A cat toy swings a furry tail on an arm. Please design the piece inside that ties the two together and lets the tail bend 45 degrees to either side when a paw hits it. A cat may pull along it with 70 N. Measure from the axis of the arm's post, in mm. The post is 5 in diameter and 3 high, and a screw with an 8 washer head closes it. It stands in a pocket 10.3 across, from which a channel 5.3 wide leads out and ends 9 from the axis. The fur is a sleeve, 43 long and 23 wide, that starts 15 from the axis and is sewn on by machine. Owners fit spare tails themselves, so it should not matter which face is up. Expect chewing and saliva. We need 60,000 a year, plus spares.

It has to be soft sideways yet strong lengthwise, and survive teeth. Thermoplastic polyurethane does this, and a flat shape moulds simply.

An eye, 10 mm across with a 5.15 mm bore, drops over the post. It cannot pass the 5.3 mm channel, so the pocket shares the pull with the post. The eye's two sides carry 70 N / (4.85 × 3 mm) = 4.8 MPa.

From the eye runs a blade, 5 mm wide and 3 mm thick, with a 2 mm radius at the neck. Between channel and fur 6 mm lie free. If all 45 degrees fell there, the edges would stretch by about a third, which this material takes.

The blade goes 28 mm into the fur and has three 1.4 mm holes for the stitches, 8 mm apart. At a hole the stress is 70 N / (3.6 × 3 mm) = 6.5 MPa. Both faces are alike, so it cannot be fitted wrongly.

The model, in OpenSCAD:

```openscad
// Tail core. A soft blade with an eye for the arm's post, and holes through which the fur is bar-tacked; either face may be up.

$fn = 96;

GAP = 0.15;
EYE_X = 24;
EYE_D = 10;
EYE_POST_D = 5;
EYE_NECK_R = 2;
CORE_WIDTH = 5;
CORE_THICKNESS = 3;
CORE_IN_FUR = 28;
STITCH_D = 1.4;
STITCHES = [4, 12, 20];
TAIL_ROOT = 39;

eps = 0.01;

// The tail core's eye and blade, about the eye's centre.
module core_outline(length) {
    offset(r = -EYE_NECK_R) offset(delta = EYE_NECK_R) {
        circle(d = EYE_D);
        hull()
            for (x = [CORE_WIDTH / 2, length - CORE_WIDTH / 2])
                translate([x, 0]) circle(d = CORE_WIDTH);
    }
}

difference() {
    linear_extrude(CORE_THICKNESS)
        core_outline(TAIL_ROOT + CORE_IN_FUR - EYE_X);
    translate([0, 0, -eps])
        cylinder(d = EYE_POST_D + GAP, h = CORE_THICKNESS + 2 * eps);
    for (x = STITCHES)
        translate([TAIL_ROOT - EYE_X + x, 0, -eps])
            cylinder(d = STITCH_D, h = CORE_THICKNESS + 2 * eps);
}
```
